This part hangs a cross tube under the deck of an outdoor robot, one near each end of the tube. Measure from the tube's axis, and outward from the vehicle's centre plane.

- Deck: underside 34 mm above the axis, 4 mm thick. It has 4.5 mm holes at x = ±16, 99 and 113 mm out, and an 8 mm access hole at x = 0, 106 mm out.
- Tube: 42 mm seat. A 44.6 mm shoulder on it ends at 89 mm, and the tube has a flat on top at 106 mm.
- Rocker: turns outboard of 127 mm. A fixed 10 mm pin must reach into its notch and end its travel. The pin sits 40 mm below the axis, 1.9 mm to the rear.

Loads: 220 N vertically, and 25 N m about the axis when the rocker meets the pin. Six a year.

Tube and stop pin must be parallel and 40 mm apart, so one milled block of 6061 holds both. Outline, bore and pin hole are cut in one set-up. It is then anodised black.

The block is 34 mm wide along the tube. It starts at the tube's shoulder and stops 4 mm short of the rocker. The wall beside the 42 mm bore is at least 5 mm. The outline narrows to a 12 mm radius round the pin, whose hole is 9.98 mm for a press fit.

Four M4 threads, 14 mm deep, take screws through the deck and end above the bore. When the rocker hits its stop, the block tips about its top edge: 25 N m over 45 mm, on two screws, is 280 N each.

An M6 set screw between them presses on the tube's flat and keeps the tube from turning.

CAD program (CadQuery, mm):

```python
"""Axle bracket. The tube's axis is z, +y is up and +x the front.

z points to the vehicle's right. z = 0 lies 89 mm out on the right side, and 123 mm out on the left, where the same block stands the same way round.
"""

import math
import cadquery as cq

ROCKER_Z = 187
ROCKER_UP, ROCKER_DOWN = 20, 25.5  # degrees: one rocker's front rises by the first as the other's falls by the second
PITCH = {2: 0.4, 2.5: 0.45, 3: 0.5, 4: 0.7, 5: 0.8, 6: 1, 8: 1.25, 12: 1.75, 16: 1}
CORE = {2: 1.6, 2.5: 2.05, 3: 2.5, 4: 3.3, 5: 4.2, 6: 5, 8: 6.8, 12: 10.2}
TIGHT = 0.01
LEAD_IN = 0.5
DRILL_POINT = 140
SHEET = 4
LOW_Z = 225
BRACKET_W, BRACKET_T, BRACKET_HALF, BRACKET_H = 89, 34, 29, LOW_Z - SHEET - ROCKER_Z
BRACKET_SCREW_X = 16
BRACKET_SCREW_W = (99, 113)
BLOCK_THREAD = 14
SET_SCREW_W = 106
TUBE_SEAT_D = 42
STOP_R, STOP_PIN, STOP_TURN = 40, (10, 50), (ROCKER_UP - ROCKER_DOWN) / 2  # both rockers meet their stops together


def polar(r, angle, centre=(0, 0)):
    return (centre[0] + r * math.cos(math.radians(angle)), centre[1] + r * math.sin(math.radians(angle)))


def symmetric(half):
    return half + [(-x, y, r) for x, y, r in reversed(half) if x]


def wrap(circles):
    """For each circle: where a taut line round them all meets it, and where it leaves."""
    lines = []
    for (x0, y0, r0), (x1, y1, r1) in zip(circles, circles[1:] + circles[:1]):
        out = math.degrees(math.atan2(y1 - y0, x1 - x0) - math.acos((r0 - r1) / math.hypot(x1 - x0, y1 - y0)))
        lines.append((polar(r0, out, (x0, y0)), polar(r1, out, (x1, y1))))
    return [(lines[k - 1][1], lines[k][0]) for k in range(len(circles))]


def outline(circles):
    arcs = wrap(circles)
    sketch = cq.Workplane("XY").moveTo(*arcs[-1][1])
    for meets, leaves in arcs:
        sketch = sketch.lineTo(*meets).tangentArcPoint(leaves, relative=False)
    return sketch.close()


def point_of(d):
    return d / 2 / math.tan(math.radians(DRILL_POINT / 2))


def core_depth(d, thread):
    return thread + 3 * PITCH[d]


def tapped(d, thread):
    """The room of a blind tapped hole below z = 0."""
    r, depth = CORE[d] / 2, core_depth(d, thread)
    return (
        cq.Workplane("XZ")
        .polyline([(0, 0), (d / 2, 0), (d / 2, -thread), (r, -thread), (r, -depth), (0, -depth - point_of(2 * r))])
        .close()
        .revolve(360, (0, 0, 0), (0, 1, 0))
    )


BRACKET = symmetric([(0, -STOP_R, 12), (4, -4, 22), (BRACKET_HALF - 1, BRACKET_H - 1, 1)])
STOP_AT = polar(STOP_R, 270 + STOP_TURN)
BRACKET_SCREWS = [(x, w) for w in BRACKET_SCREW_W for x in (-BRACKET_SCREW_X, BRACKET_SCREW_X)]

top = cq.Workplane("ZX", origin=(0, BRACKET_H, 0))
screw_hole = tapped(4, BLOCK_THREAD).val()
screw_holes = top.pushPoints([(w - BRACKET_W, x) for x, w in BRACKET_SCREWS]).eachpoint(
    lambda loc: screw_hole.moved(loc), True
)

bracket = (
    outline(BRACKET)
    .moveTo(0, 0)
    .circle(TUBE_SEAT_D / 2)
    .moveTo(*STOP_AT)
    .circle((STOP_PIN[0] - 2 * TIGHT) / 2)
    .extrude(BRACKET_T)
    .edges("%CIRCLE")
    .filter(lambda edge: edge.IsClosed())
    .chamfer(LEAD_IN)
    .cut(screw_holes)
    .copyWorkplane(top)
    .pushPoints([(SET_SCREW_W - BRACKET_W, 0)])
    .circle(3)
    .cutBlind(-BRACKET_H)
)

result = bracket
```
